- Two of these enclose the upright lamp board of a signal light, one on each face, from one mould. They spread its light, hold it in the lens and guard its contact springs. 300,000 a year.
- Datum: z = 0 at the shoulder below; y = 0 at the board's middle.
- Board: 27 x 1.6, lower edge at z = 18.6; LEDs at x = 0, z = 31, 39, 47; holes 2.2 at x = ±10, z = 55.
- Springs: 1.6 wide, 0.3 thick, at x = 5, 8.5, 12; tips at z = 5.8. They enter 2.5 wide slots on radii 5.1, 8.6, 12.1, then turn 30°.
- Lens: bore 34.9 at z = 2.2, side channels 3.6 wide at z = 17.2, both narrowing upward by 0.6° a side. Window at x = -4.5, 4.6 wide, y = 5.8 to 8.15; its ledge spans z = 70.3 to 71.8.
- Brightest direction at most twice the dimmest, all round.

Light has to reach the board's edges as well as its faces, so the piece is an optic first: clear polycarbonate, moulded between two polished plates.

A barrel round each LED, 5.5 mm in radius at its ends and 7 at its middle, gathers light toward the horizon. The oval hollow inside, with half axes of 2.7 and 4.3 mm, fans it sideways.

A tray above and below the optic carries fins for the lens's channels. One boss has a 2 mm peg, the other a hexagon socket 1.92 mm across flats. Turned by 180°, each half's peg passes the board and grips in its twin.

The snap arm is 1.2 mm thick and about 14 mm long. Its barb reaches y = 8.8, so it bends 0.65 mm to pass the window, a strain of about 0.6%.

Three posts stand behind the springs and reach z = 5.6, 0.2 mm past their tips, so they meet an obstacle first.

The model, in build123d:

```python
"""Cover half."""

from functools import cache
from math import asin, degrees, radians, tan
from build123d import *

DRAFT = 0.6
PLAY, OVERTRAVEL = 0.15, 0.3  # a side in slip fits; past the click of a snap hook
PITCH = 61.6
SPIGOT_R = 17.3
SPIGOT_H = 12.9
PILOT_H = 2.0
SOCKET_R = SPIGOT_R + PLAY
BAND_Z = PILOT_H + 0.2
CONTACT_RADII = (5.0, 8.5, 12.0)
STRIP_T = 0.3
STRIP_W = 1.6
POINT_L, POINT_W = 1.0, 0.6  # the tapered ends that lead springs and posts into their slots
POST_Y, POST_W, POST_L, POST_Z = 2.4, 1.6, 2.4, 5.6
BOARD_T, BOARD_W, BOARD_Z = 1.6, 27.0, 18.6
LED_PITCH = 8.0
LED_Z = [31.0 + row * LED_PITCH for row in range(3)]
PEG_D = 2.0
PEG_X = 10.0
PEG_Z = 55.0
PEG_SOCKET = 1.92
COVER_T, COVER_DEPTH, COVER_R, COVER_TOP = 1.2, 8.0, 3.5, 58.0
COVER_X = BOARD_W / 2 + 0.3 + COVER_T
COVER_Z = BOARD_Z - 0.2 - COVER_T
COVER_Y = BOARD_T / 2 + 0.1  # clears the thickest board
NOTCH_Y = COVER_Y + STRIP_T + 0.1  # and a spring on its solder
FIN_T = 1.65
OPTIC_R, OPTIC_RISE = 5.5, 1.5  # a barrel round each LED gathers its light toward the horizon
OPTIC_X, OPTIC_Y = 2.7, 4.3  # half axes of the oval hollow, which fans the light out to the board's edges
OPTIC_Z, OPTIC_TOP = LED_Z[0] - LED_PITCH / 2, LED_Z[-1] + LED_PITCH / 2
GATE_W, GATE_Z = 2.4, OPTIC_Z - 0.4  # a pad that feeds the optic, clear of all fits
HOOK_X, HOOK_W, ARM_W, LEDGE_T, BARB, BARB_H = -4.5, 4.0, 7.0, 1.5, 0.8, 2.4
HOOK_Z = PITCH + SPIGOT_H - 2.7
SLOT_RADII = [r + 0.1 for r in CONTACT_RADII]  # the springs stand beside the radial plane


def lean(height, angle=DRAFT):
    return height * tan(radians(angle))


def socket_r(z):
    return SOCKET_R - lean(z - BAND_Z)


def across(y):
    """A plane for sketches in (x, z) at this y; it looks toward -y."""
    return Plane.XZ.offset(-y)


def post_angles(r):
    """Where the guard post in the slot of this radius starts and ends."""
    start = degrees(asin(POST_Y / (r - POST_W / 2)))
    return start, start + degrees(POST_L / r)


def turned(*points, start=0, end=360):
    """An outline of (r, z) or (r, z, corner radius), revolved about the axis between two angles."""
    with BuildPart() as body:
        with BuildSketch(Plane.XZ.rotated((0, 0, start))) as outline:
            Polygon(*[point[:2] for point in points], align=None)
            for r, z, radius in (point for point in points if len(point) == 3):
                fillet(outline.vertices().sort_by_distance((r, z, 0))[0], radius)
        revolve(axis=Axis.Z, revolution_arc=end - start)
    return body.part


def tray(z0, z1, inset=0):
    """A box with rounded sides that stands on y = 0; with an inset, the room in it."""
    with BuildPart() as box:
        with BuildSketch(across(0)):
            with Locations((0, (z0 + z1) / 2)):
                Rectangle(2 * (COVER_X - inset), z1 - z0)
        extrude(amount=inset - COVER_DEPTH, taper=DRAFT)
        fillet(box.faces().sort_by(Axis.Y)[-1].edges().filter_by(Axis.Z), COVER_R - inset)
    return box.part


def fins(z0, z1):
    """A tray's tapered fins for the lens's channels, with a lead-in."""
    with BuildPart() as fin:
        with BuildSketch(Plane.XY.offset(z0)):
            Rectangle(2 * (socket_r(z0) - 0.2), 2 * (FIN_T - lean(z0 - COVER_Z)))
        extrude(amount=z1 - z0 - 1.2, taper=DRAFT)
        extrude(fin.faces().sort_by(Axis.Z)[-1], amount=1.2, taper=25)
        split(bisect_by=across(0), keep=Keep.BOTTOM)
    return fin.part


@cache
def make_cover():
    """One of two like halves round a board, open toward -y: two trays, and between them the optic."""
    inner_y = COVER_DEPTH - COVER_T
    with BuildPart() as cover:
        for z0, z1 in (COVER_Z, OPTIC_Z), (OPTIC_TOP, COVER_TOP):
            add([tray(z0, z1), fins(z0 + 0.5, z1 - 0.5)])
        with BuildSketch(across(COVER_Y)):
            with BuildLine():
                for z in LED_Z:
                    ThreePointArc((OPTIC_R, z - LED_PITCH / 2), (OPTIC_R + OPTIC_RISE, z), (OPTIC_R, z + LED_PITCH / 2))
                Polyline((OPTIC_R, OPTIC_TOP), (OPTIC_R, OPTIC_TOP + 1), (0, OPTIC_TOP + 1), (0, OPTIC_Z - 1), (OPTIC_R, OPTIC_Z - 1), (OPTIC_R, OPTIC_Z))
            make_face()
        revolve(axis=Axis((0, COVER_Y, 0), (0, 0, 1)), revolution_arc=180)
        with BuildSketch(across(COVER_DEPTH + BARB)):
            with Locations((0, GATE_Z)):
                Circle(GATE_W / 2)
        extrude(amount=COVER_DEPTH + BARB - OPTIC_Y, taper=-3)
        add([tray(COVER_Z + COVER_T, OPTIC_Z - COVER_T, COVER_T), tray(OPTIC_TOP + COVER_T, COVER_TOP + 1, COVER_T)], mode=Mode.SUBTRACT)
        # room for the board, the LEDs and the roots of three springs
        with BuildSketch(Plane.XY.offset(OPTIC_Z - 2)):
            Rectangle(2 * (COVER_X - COVER_T), 2 * COVER_Y)
            with Locations((0, COVER_Y)):
                Ellipse(OPTIC_X, OPTIC_Y)
        extrude(amount=OPTIC_TOP - OPTIC_Z + 4, mode=Mode.SUBTRACT)
        with BuildSketch(across(0)):
            with Locations([(r, COVER_Z) for r in CONTACT_RADII]):
                Rectangle(STRIP_W + 0.4, 3)
        extrude(amount=-NOTCH_Y, mode=Mode.SUBTRACT)
        # guard posts behind the springs
        for r in SLOT_RADII:
            start, end = post_angles(r)
            flank = [(POINT_W / 2, POST_Z), (POST_W / 2, POST_Z + POINT_L), (POST_W / 2, COVER_Z + 0.5)]
            add(turned(*[(r + side * dr, z) for side in (1, -1) for dr, z in flank[::side]], start=start, end=end))
        # snap hook, on an arm whose shoulders stop under the lens's ledge
        arm_top = HOOK_Z - LEDGE_T - OVERTRAVEL
        with BuildSketch(across(inner_y)):
            with Locations((HOOK_X, arm_top)):
                Rectangle(ARM_W, arm_top - COVER_TOP + 1, align=(Align.CENTER, Align.MAX))
        extrude(amount=-COVER_T)
        with BuildSketch(Plane.YZ.offset(HOOK_X)):
            Polygon((inner_y, arm_top), (COVER_DEPTH, arm_top), (COVER_DEPTH, HOOK_Z), (COVER_DEPTH + BARB, HOOK_Z),
                    (COVER_DEPTH + BARB, HOOK_Z + 0.4), (COVER_DEPTH - 0.2, HOOK_Z + BARB_H), (inner_y, HOOK_Z + BARB_H), align=None)
        extrude(amount=HOOK_W / 2, both=True)
        # two bosses on the board: one has a peg, the other a hexagon socket that grips the other half's peg
        with BuildSketch(across(COVER_Y)):
            with Locations((PEG_X, PEG_Z)):
                Circle(PEG_D / 2 + 0.4)
            with Locations((-PEG_X, PEG_Z)):
                Circle(PEG_D / 2 + 1.1)
        extrude(amount=COVER_Y - inner_y - 0.1, taper=-DRAFT)
        with BuildSketch(across(COVER_Y)):
            with Locations((PEG_X, PEG_Z)):
                Circle(PEG_D / 2)
        extrude(amount=2 * COVER_Y + 3)
        chamfer(cover.edges().group_by(Axis.Y)[0], 0.3)
        with BuildSketch(across(COVER_Y)):
            with Locations((-PEG_X, PEG_Z)):
                RegularPolygon(PEG_SOCKET / 2, 6, major_radius=False)
        extrude(amount=COVER_Y - inner_y, mode=Mode.SUBTRACT)
    return cover.part


result = make_cover()
```
